This is the last wheel of the gear train that tilts a robot's hand. It also serves as the right-hand journal of the tilting housing. Lengths are measured outward from its seat on that housing.

- Housing: a pilot bore 100 mm across and 11 mm deep, with about 22 mm of iron behind its floor. The space beyond is dry.
- On the journal: a lip seal 100 × 120 × 8 from 16 to 24 mm, and a taper roller bearing 100 × 140 × 25 from 29 to 54 mm, whose inner ring this part must press home. Both are already in place when it goes in.
- Pinion: module 4, 15 teeth, 20°, profile shift +0.3, 156 mm away, its teeth from 55 to 98 mm. Backlash 0.08 mm, half of it on the pinion.
- Peak torque 3,100 Nm, both ways; travel ±130°; oil bath.
- It rides at the arm's end: keep it light.
- 1,500 a year.

One piece does both jobs, so no joint lies between gear and journal. The centres give 2 × 156 / 4 − 15 = 63 teeth, with a shift of −0.3 to balance the pinion's. The face runs from 56 to 96 mm, inside the pinion's width.

The journal is 99.96 mm across and enters pilot, seal and bearing in one push. Its tip is a cone, 5.5 mm smaller over 5.5 mm of length, that opens the seal's lip without cutting it. A 118 mm shoulder at 54 mm presses on the bearing's inner ring.

Twelve M12 screws on a 78 mm circle carry the torque by friction: 12 × 77 kN × 0.12 × 39 mm = 4,300 Nm. Their heads lie in a 100 mm counterbore, which a pressed-in cap closes, so that oil can't follow the screws into the dry housing.

Ten 40 mm holes lighten the web and leave 14 mm of rim under the tooth roots. The 16MnCr5 is hobbed with an allowance for grinding and case-hardened for the flanks. Flanks and journal are both ground afterwards, because hardening can warp a wheel of this size by more than the 0.08 mm of backlash. The program draws the teeth at their ground size.

CAD program (CadQuery, mm):

```python
"""Wheel 5."""

import math
import cadquery as cq


def polar(r, angle):
    return r * math.cos(math.radians(angle)), r * math.sin(math.radians(angle))


LEAD_RISE, LEAD_LENGTH = 2.75, 5.5  # rise and length of the cone that leads a shaft through a lip seal, ISO 6194
PLAY = 0.04
EDGE = 0.5
CLEAR = {12: 13.5}

TILT_BEARING = (100, 140, 25)
END_CAP = (100, 10)
MODULE, TEETH, SHIFT, BACKLASH, START, END = 4, 63, -0.3, 0.04, 56, 96

TIP = MODULE * (TEETH + 2 + 2 * SHIFT) / 2
WHEEL_5_SEAT = 59
JOURNAL = (TILT_BEARING[0] - PLAY) / 2
SHOULDER = 118 / 2
BORE = 50 / 2
CAP = END_CAP[0] / 2  # an end cap keeps the oil from the screws


def half_gap(r):
    """Half the angle of an involute gap at radius r, 20 degrees."""
    pitch, alpha = MODULE * TEETH / 2, math.radians(20)
    a = math.acos(min(pitch * math.cos(alpha) / r, 1))
    thick = MODULE * (math.pi / 2 + 2 * SHIFT * math.tan(alpha)) - BACKLASH
    return math.degrees(math.pi / TEETH - thick / pitch / 2 - math.tan(alpha) + alpha + math.tan(a) - a)


# The turned blank, with its seam in a tooth gap
profile = [
    (JOURNAL - LEAD_RISE, 0),
    (JOURNAL, LEAD_LENGTH),
    (JOURNAL, 54),
    (SHOULDER - EDGE, 54),
    (SHOULDER, 54 + EDGE),
    (SHOULDER, START),
    (TIP - EDGE, START),
    (TIP, START + EDGE),
    (TIP, END - EDGE),
    (TIP - EDGE, END),
    (CAP + EDGE, END),
    (CAP, END - EDGE),
    (CAP, WHEEL_5_SEAT),
    (BORE + EDGE, WHEEL_5_SEAT),
    (BORE, WHEEL_5_SEAT - EDGE),
    (BORE, EDGE),
    (BORE + EDGE, 0),
]
blank = (
    cq.Workplane("XZ")
    .polyline(profile)
    .close()
    .revolve(360, (0, 0), (0, 1))
    .rotate((0, 0, 0), (0, 0, 1), 180 / TEETH)
)

# Involute gaps, 20 degrees, with a tooth on +x
root = MODULE * TEETH / 2 + MODULE * (SHIFT - 1.25)
outside = TIP + 0.2
radii = [root + (outside - root) * (k / 5) ** 1.5 for k in range(6)]
right, left = [[polar(r, 180 / TEETH + side * half_gap(r)) for r in radii] for side in (-1, 1)]

gap = (
    cq.Workplane("XY", origin=(0, 0, START))
    .moveTo(*right[0])
    .spline(right[1:], includeCurrent=True)
    .lineTo(*polar(outside + 1, 180 / TEETH))
    .lineTo(*left[-1])
    .spline(left[-2::-1], includeCurrent=True)
    .close()
    .extrude(END - START)
)
gaps = cq.Compound.makeCompound(
    [gap.rotate((0, 0, 0), (0, 0, 1), 360 * k / TEETH).val() for k in range(TEETH)]
)

# Screws: they carry 4,300 Nm by friction
screws = (
    cq.Workplane("XY", origin=(0, 0, WHEEL_5_SEAT))
    .polarArray(78 / 2, 0, 360, 12)
    .circle(CLEAR[12] / 2)
    .extrude(-(WHEEL_5_SEAT + 1))
)

lightening_holes = (
    cq.Workplane("XY", origin=(0, 0, END))
    .polarArray(172 / 2, 0, 360, 10)
    .circle(40 / 2)
    .extrude(-(END - START + 1))
)

result = blank.cut(cq.Workplane(obj=gaps)).cut(screws).cut(lightening_holes)
```
